Joins a sewer robot's parallelogram lift to its camera's roll unit. Millimetres aft of the front face, and above the roll axis.

- Ahead: a 68 mm housing on a flat gasket; M3 screws at (±22.5, 17.5) and (±20, −20), 3 mm dowels at (±28.5, 0).
- On the roll axis: a slip ring, 12.4 across, which enters the front face by 3 and sends its leads up to the motor's room. A 4 mm Hall switch, 14 to the right of the axis, enters as far.
- Arm: 22 wide, 8 mm pin 71 aft, 23 up, in 11 mm bushes fitted from both sides.
- Link: 4 thick, on a 5 mm shoulder screw 110 aft, 35.5 up. Both run level when folded and swing 90°.
- Inside: a gearmotor, 13 x 34, facing forward, 25 up. A cover closes the top, 38 up.
- M8 ports for a gas valve and a parked plug.
- At 19° of lift a fixed spout, 20 wide, stands 6.3 aft and 33.3 below the axis.
- Camera's moment on the arm pin: 3.8 N m. Gas: 1.2 bar.
- 200 a year.

Folded is the worst case. The link then pulls only 12.5 mm above the arm's pin, so 3.8 N m makes 304 N. The link sits in a fork with walls 5.6 mm thick, which takes that easily.

I mill the whole piece from 6061 and anodise it. A flange 68 across and 7 thick meets the housing. Behind it runs a neck 34 wide. The motor lies in a pocket 20 wide, open at the top for the cover, and bolts to a 3 mm wall in front. Its floor is 1.7 mm, since the motor lies low. Twelve millimetres of solid metal part this dry pocket from the wet slot, 23 wide, in which the arm swings.

The spout would cut into the flange's lower rear edge, so that edge is bevelled, 3 mm deep and 9 high. A pad on one side carries the gas valve, and an ear on the flange the parked plug.

The model, in CadQuery:

```python
"""Carrier. x is its left, y points aft and z up from the roll axis. The front face lies at y = 111, so take 111 off y for the distance aft of it."""

from math import atan2, cos, pi, sin, tan
import cadquery as cq

SIDES = (1, -1)
COARSE = {1.6: 0.35, 2: 0.4, 2.5: 0.45, 3: 0.5, 4: 0.7, 5: 0.8, 6: 1}
CLEAR = {1.6: 1.8, 2: 2.4, 2.5: 2.9, 3: 3.4, 4: 4.5, 6: 6.6}
COUNTERBORE = {1.6: 3.3, 2: 4.2, 2.5: 5, 3: 6}
PORT = 8
PIN_D = 5
PIN_SHOULDER = 10
LINK_OFFSET = (39, 12.5)
CLEVIS_IN = 2.2
CLEVIS_OUT = 7.8
CLEVIS_R = 6.5
TOWER_IN = 11.5
TOP_PIVOT = (182, 23)
SMALL_MOTOR_PCD, SMALL_MOTOR_WALL = 9.5, 3
ROLL_MODULE = 0.5
ROLL_TEETH = 82
ROLL_PINION = 18
ROLL_SENSOR = (-14, 0)
ROLL_MOTOR_Z = ROLL_MODULE * (ROLL_TEETH + ROLL_PINION) / 2
ROLL_D = 68
ROLL_SCREWS = [(s * 22.5, 17.5) for s in SIDES] + [(s * 20, -20) for s in SIDES]
ROLL_DOWELS, SLIP_RING, WIRE_GROOVE = [(s * 28.5, 0) for s in SIDES], (92, 114), 5
CARRIER_FRONT, CARRIER_FLANGE, NECK_X, NECK_Z, NECK_END, CAP_R, CAP_SCREW_R = 111, 118, 17, (16.5, 38), 171, 11, 8
HEEL_BACK, HEEL_RISE = 3, 9  # the flange's lower edge is bevelled behind, to swing past the lid's spout
NECK_ROOM = (10, 114, 159)
NECK_PORT, PARKING = (-19.5, 130.5, 27.3), (25, 26.5)
HOOD_SCREWS = [(s * 13.5, y) for y in (116, 126, 158.5) for s in SIDES]
CARRIER_LUG = (TOP_PIVOT[0] + LINK_OFFSET[0], TOP_PIVOT[1] + LINK_OFFSET[1])


def plan(z):
    """Sketch in (x, y), extrude upward."""
    return cq.Workplane("XY", origin=(0, 0, z))


def side(x):
    """Sketch in (y, z), extrude toward +x."""
    return cq.Workplane("YZ", origin=(x, 0, 0))


def front(y):
    """Sketch in (x, z), extrude forward."""
    return cq.Workplane("XZ", origin=(0, y, 0))


def pocket(z, height, u0, u1, v0, v1, r):
    """A cutter with rounded upright edges."""
    block = plan(z).center((u0 + u1) / 2, (v0 + v1) / 2).rect(u1 - u0, v1 - v0).extrude(height)
    return block.edges("|Z").fillet(r)


def holes(part, face, spots, *steps, lead=0):
    """Stepped holes (diameter, depth) into the face, with a lead-in at the first step."""
    for d, depth in steps:
        part = part.cut(face.pushPoints(spots).circle(d / 2).extrude(-depth))
    if lead:
        r = steps[0][0] / 2
        cone = cq.Solid.makeCone(r + lead, r, lead, cq.Vector(0, 0, 0), cq.Vector(0, 0, -1))
        part = part.cut(face.pushPoints(spots).eachpoint(lambda loc: cone.moved(loc), True))
    return part


def tapped(part, face, spots, m, grip, start=0):
    """Blind threads for a screw that enters by grip: the tap runs on past its tip, and the drill past the tap."""
    thread = round(start + grip + 1.6 * COARSE[m], 1)
    return holes(part, face, spots, (m, thread), (m - COARSE[m], round(thread + 1.7 * COARSE[m], 1)))


def counterbored(part, face, spots, m, deep, through):
    return holes(part, face, spots, (COUNTERBORE[m], deep), (CLEAR[m], through))


def clevis_pin(part, y, z):
    """The hole for a shoulder screw that enters a clevis from the left."""
    return holes(part, side(CLEVIS_OUT), [(y, z)], (PIN_D, PIN_SHOULDER), (4, 2 * CLEVIS_OUT))


def small_motor_screws(u, v):
    return [(u + s * SMALL_MOTOR_PCD / 2, v) for s in SIDES]


NECK_BEND, NECK_WIRE = (7.8, 9), (7.8, 21.2)


def make_carrier():
    (py, pz), (ly, lz) = TOP_PIVOT, CARRIER_LUG
    thick = CARRIER_FLANGE - CARRIER_FRONT
    root = [(CARRIER_FRONT, 5), (CARRIER_FLANGE, 5), (CARRIER_FLANGE, NECK_Z[0])]

    neck = root + [(py, NECK_Z[0]), (py + 7, pz - 8), (ly - 16, lz - 6), (ly, lz - 6), (ly, NECK_Z[1]), (CARRIER_FRONT, NECK_Z[1])]
    carrier = (
        side(-NECK_X).polyline(neck).close().extrude(2 * NECK_X)
        .union(side(-NECK_X).pushPoints([TOP_PIVOT]).circle(CAP_R).extrude(2 * NECK_X))
        .union(side(-NECK_X).pushPoints([CARRIER_LUG]).circle(CLEVIS_R).extrude(2 * NECK_X))
    )
    # the inside corners are rounded for the cutter
    inside = cq.selectors.BoxSelector(
        (-NECK_X, CARRIER_FLANGE - 0.5, NECK_Z[0] - 0.5), (NECK_X, ly - 1, NECK_Z[1] + 0.5)
    )
    carrier = carrier.edges("|X").edges(inside).fillet(6.5)

    for s in SIDES:
        cheek = [(s * NECK_X, ly - 18), (s * CLEVIS_OUT, ly - 7.8), (s * CLEVIS_OUT, ly + 8), (s * NECK_X, ly + 8)]
        carrier = carrier.cut(plan(0).polyline(cheek).close().extrude(50))
    carrier = carrier.cut(pocket(0, 50, -TOWER_IN, TOWER_IN, NECK_END, ly - 16, 3.2))
    carrier = carrier.cut(pocket(0, 50, -CLEVIS_IN, CLEVIS_IN, ly - 10, ly + 10, 2.1))

    flange = front(CARRIER_FLANGE).circle(ROLL_D / 2).extrude(thick)
    ear = (  # an ear for the socket in which the lamp plug is parked
        front(CARRIER_FLANGE)
        .moveTo(0, PARKING[1] - 7)
        .lineTo(PARKING[0], PARKING[1] - 7)
        .threePointArc((PARKING[0] + 7, PARKING[1]), (PARKING[0], PARKING[1] + 7))
        .lineTo(0, PARKING[1] + 7)
        .close()
        .extrude(thick)
    )
    carrier = carrier.union(flange.union(ear))

    heel = [(CARRIER_FLANGE - HEEL_BACK, -ROLL_D / 2), (CARRIER_FLANGE, -ROLL_D / 2), (CARRIER_FLANGE, HEEL_RISE - ROLL_D / 2)]
    carrier = carrier.cut(side(-ROLL_D / 2).polyline(heel).close().extrude(ROLL_D))

    pad = (  # a pad for the roll room's fill valve
        side(NECK_PORT[0])
        .polyline(root + [(NECK_PORT[1] + 10.5, z) for z in NECK_Z] + [(CARRIER_FRONT, NECK_Z[1])])
        .close()
        .extrude(-NECK_X - NECK_PORT[0])
        .edges("|X")
        .edges(cq.selectors.NearestToPointSelector((NECK_PORT[0], CARRIER_FLANGE, NECK_Z[0])))
        .fillet(6.5)
    )
    carrier = carrier.union(pad)

    # for the roll motor
    carrier = carrier.cut(pocket(NECK_Z[0] + 1.7, 25, -NECK_ROOM[0], NECK_ROOM[0], *NECK_ROOM[1:], 3.2))

    # for the slip ring's leads, whose spout it keeps from turning
    (bx, bz), (wx, wz) = NECK_BEND, NECK_WIRE
    r = 4.4 / 2
    slope = atan2(bz, bx)
    mitre = r * tan((pi / 2 - slope) / 2)
    groove = (
        front(CARRIER_FRONT)
        .moveTo(r * sin(slope), -r * cos(slope))
        .lineTo(bx + r, bz - mitre)
        .lineTo(wx + r, wz)
        .threePointArc((wx, wz + r), (wx - r, wz))
        .lineTo(bx - r, bz + mitre)
        .lineTo(-r * sin(slope), r * cos(slope))
        .threePointArc((-r * cos(slope), -r * sin(slope)), (r * sin(slope), -r * cos(slope)))
        .close()
        .extrude(-WIRE_GROOVE)
    )
    carrier = carrier.cut(groove)

    face = front(CARRIER_FRONT)
    carrier = holes(carrier, face, [(0, 0)], (12.5, SLIP_RING[1] + 0.2 - CARRIER_FRONT), lead=0.4)
    carrier = holes(carrier, face, [PARKING], (PORT, thick))
    carrier = holes(carrier, cq.Workplane("ZY", origin=NECK_PORT), [(0, 0)], (PORT, -NECK_PORT[0] - NECK_ROOM[0]))
    carrier = holes(carrier, face, ROLL_DOWELS, (3.02, thick), lead=0.3)
    carrier = holes(carrier, face, [ROLL_SENSOR], (4, 3))
    carrier = holes(carrier, face, [(0, ROLL_MOTOR_Z)], (5.5, SMALL_MOTOR_WALL))
    carrier = counterbored(carrier, face, small_motor_screws(0, ROLL_MOTOR_Z), 1.6, 1.7, SMALL_MOTOR_WALL)
    carrier = holes(carrier, face, ROLL_SCREWS, (CLEAR[3], thick))
    carrier = tapped(carrier, plan(NECK_Z[1]), HOOD_SCREWS, 2.5, 4.5)
    for s in SIDES:
        cap = cq.Workplane(cq.Plane(origin=(s * NECK_X, py, pz), xDir=(0, 0, 1), normal=(s, 0, 0)))
        carrier = holes(carrier, cap, [(0, 0)], (11, NECK_X - TOWER_IN), lead=0.4)
        carrier = carrier.cut(cap.polarArray(CAP_SCREW_R, 0, 360, 3).circle(1).extrude(TOWER_IN - NECK_X))
    return clevis_pin(carrier, *CARRIER_LUG)


result = make_carrier()
```
